Hanging from the end of a rover's suspension beam, this part carries one driven wheel. Take x and y (up) from the wheel's axis, and depth from the leg's wheel-side face. The beam lies on that side: it has a recess 46 mm wide and 2 mm deep, open at the beam's end, from y = 120 to 172, with M5 threads at (±13, 160) and (0, 132). The round drive housing, also on that side, is 78 mm across and hollow to 62, with four M4 threads at 45 degrees on a 35 mm radius. A right-angle cable plug comes from the other side on the wheel's axis; its M12 thread is 8 mm long, and its nut, 6 mm high, needs a 26 mm space for the spanner. At worst the ground pushes with 147 N up and 88 N sideways, 100 mm below the axis and 41.5 mm out. Sixteen a year.

The worst section is where the strap leaves the beam, 220 mm above the ground. There the side force gives 88 x 0.22 = 19.4 N m, and the upward force adds 147 x 0.0455 = 6.7 N m. A strap 46 x 8 mm has 491 mm³, so it sees 53 MPa, well within 6061-T6.

The 8 mm also suits the plug. A 26 mm well leaves a 2 mm web, and web plus nut use exactly the 8 mm of thread. The nut sits in the well, and the housing covers it.

Flat plate can be milled to all of this. The lower end is an 84 mm disc with a seat 78 mm wide and 1 mm deep, which centres the housing. Radii of 10 mm lead from disc to strap. The strap lies in the beam's recess against its one shoulder, which squares it up, and three M5 screws clamp it.

The model, in build123d:

```python
"""Leg. x and y run from the wheel's axis; z = 0 is the face away from the wheel, and the wheel-side face is at z = 8."""

import math
from typing import NamedTuple
from build123d import *

PITCH = {2: 0.4, 2.5: 0.45, 3: 0.5, 4: 0.7, 5: 0.8, 6: 1.0}
CLEARANCE = {2: 2.4, 2.5: 2.9, 3: 3.4, 4: 4.5, 5: 5.5, 2.2: 2.6, 2.9: 3.3}
PILOT = {2.2: 1.7, 2.9: 2.3}  # for tapping screws in nylon
CAP_HEAD = {2: 3.8, 2.5: 4.5, 3: 5.5, 4: 7, 5: 8.5}  # ISO 4762
SUNK_HEAD = 2.24  # ISO 10642, times d
LEAD_IN, REAMING = 0.5, 0.2
ROCKER_DEPTH = 52
ROCKER_RISE = 68
ROCKER_KNEE_R = 10
ROCKER_END_R = 3
ELBOW_THREAD = 12
NUT_WELL_D = 26
LEG_WEB = 2
LEG_W = 46
LEG_T = 8
LEG_DISC_D = 84
HUB_DROP = 78
LEG_SCREW_AT = [(-13, 14), (13, 14), (0, -14)]
DRUM_D = 78
DRUM_SUNK = 1
DRUM_SCREW_R = 35


def frame(origin=(0, 0, 0), z=(0, 0, 1), x=None):
    return Location(Plane(origin, x_dir=x, z_dir=z))


def spot(place, point=(0, 0, 0)):
    """A point of a frame, seen from outside it."""
    return tuple(round(v, 4) for v in (place * Pos(*point)).position)


def way(place, direction=(0, 0, 1)):
    """A direction of a frame, seen from outside it."""
    return tuple(round(v, 6) + 0.0 for v in (Vector((place * Pos(*direction)).position) - place.position).normalized())


def polar(r, angle, z=0):
    return (r * math.cos(math.radians(angle)), r * math.sin(math.radians(angle)), z)


def circle_of(count, r, z=0, start=0):
    return [polar(r, start + 360 * k / count, z) for k in range(count)]


UP = (0, 0, 1)
DOWN = (0, 0, -1)


class Holes(NamedTuple):
    """Holes that enter at points, on a face that looks along out. A thread's d is its major diameter; sink is the mouth of a 90 degree countersink."""

    points: list
    out: tuple
    d: float
    depth: float
    pitch: float = 0
    blind: bool = False
    sink: float = 0
    reamed: bool = False

    def moved(self, place):
        return self._replace(points=[spot(place, p) for p in self.points], out=way(place, self.out))

    def mirrored(self):
        return self._replace(points=[(-x, y, z) for x, y, z in self.points], out=(-self.out[0], *self.out[1:]))

    @property
    def drilled(self):
        """How deep the full diameter of the drill goes."""
        return self.depth + (1.6 * self.pitch + 0.5 * self.reamed if self.blind else 0)


class Screws(NamedTuple):
    """Screws whose heads bear at seats and look along out; grip is the thickness that they clamp."""

    seats: list
    out: tuple
    d: float
    length: float
    grip: float

    def moved(self, place):
        return self._replace(seats=[spot(place, p) for p in self.seats], out=way(place, self.out))

    def within(self, place):
        return self.moved(place.inverse())

    def both_sides(self):
        return self._replace(seats=[*self.seats, *((-x, y, z) for x, y, z in self.seats)])

    def at_depth(self, depth):
        return [tuple(Vector(p) - Vector(self.out) * depth) for p in self.seats]

    def clear(self, sunk=False, skip=0):
        return Holes(self.at_depth(skip), self.out, CLEARANCE[self.d], self.grip - skip, sink=round(SUNK_HEAD * self.d + 0.05, 1) if sunk else 0)

    def counterbore(self, depth):
        return Holes(self.at_depth(-depth), self.out, CAP_HEAD[self.d] + 0.5, depth, blind=True)

    def tapped(self, through=0):
        pitch = PITCH[self.d]
        return Holes(self.at_depth(self.grip), self.out, self.d, through or round(self.length - self.grip + 1.6 * pitch, 1), pitch, not through)

    def pilot(self):
        return Holes(self.at_depth(self.grip), self.out, PILOT[self.d], self.length - self.grip + 1, blind=True)

    def places(self, *frames):
        return [place * frame(p, self.out) for place in frames or [Location()] for p in self.seats]


def seat(point, out, d, depth):
    """A bore with a flat floor and a lead-in."""
    return Holes([point], out, d, depth, blind=True, sink=d + 2 * LEAD_IN)


LEG_SCREWS = Screws([(u, HUB_DROP + ROCKER_RISE + v, 0) for u, v in LEG_SCREW_AT], DOWN, 5, 16, LEG_T)
DRUM_SCREWS = Screws(circle_of(4, DRUM_SCREW_R, -LEG_T, 45), DOWN, 4, 16, LEG_T - DRUM_SUNK)


def drill(*sets):
    """Threads are plain at their major diameter; under a blind one, as under a reamed hole, lies the rest of its core hole."""
    below = (Align.CENTER, Align.CENTER, Align.MAX)
    for holes in sets:
        with Locations(*(frame(p, holes.out) * Pos(0, 0, 0.5) for p in holes.points)):
            Cylinder(holes.d / 2, holes.depth + (0.5 if holes.blind else 1), align=below, mode=Mode.SUBTRACT)
            if holes.drilled > holes.depth:
                Cylinder((holes.d - (holes.pitch or REAMING)) / 2, holes.drilled + 0.5, align=below, mode=Mode.SUBTRACT)
            if holes.sink:
                Cone(holes.d / 2 - 0.1, holes.sink / 2 + 0.5, (holes.sink - holes.d) / 2 + 0.6, align=below, mode=Mode.SUBTRACT)


LEG_SEAT = seat((0, 0, LEG_T), UP, DRUM_D, DRUM_SUNK)
LEG_HOLES = [
    LEG_SCREWS.clear(), DRUM_SCREWS.moved(Pos(0, 0, LEG_T)).clear(),
    Holes([(0, 0, LEG_T - DRUM_SUNK)], UP, NUT_WELL_D, LEG_T - DRUM_SUNK - LEG_WEB, blind=True), Holes([(0, 0, LEG_WEB)], UP, ELBOW_THREAD + 0.5, LEG_WEB)]

top = HUB_DROP + ROCKER_RISE + ROCKER_DEPTH / 2
with BuildPart() as leg:
    with BuildSketch() as outline:
        Circle(LEG_DISC_D / 2)
        Rectangle(LEG_W, top, align=(Align.CENTER, Align.MIN))
        fillet([v for v in outline.vertices() if 1 < v.Y < LEG_DISC_D / 2], ROCKER_KNEE_R)
        fillet(outline.vertices().group_by(Axis.Y)[-1], ROCKER_END_R)
    extrude(amount=LEG_T)
    drill(LEG_SEAT, *LEG_HOLES)

result = leg.part
```
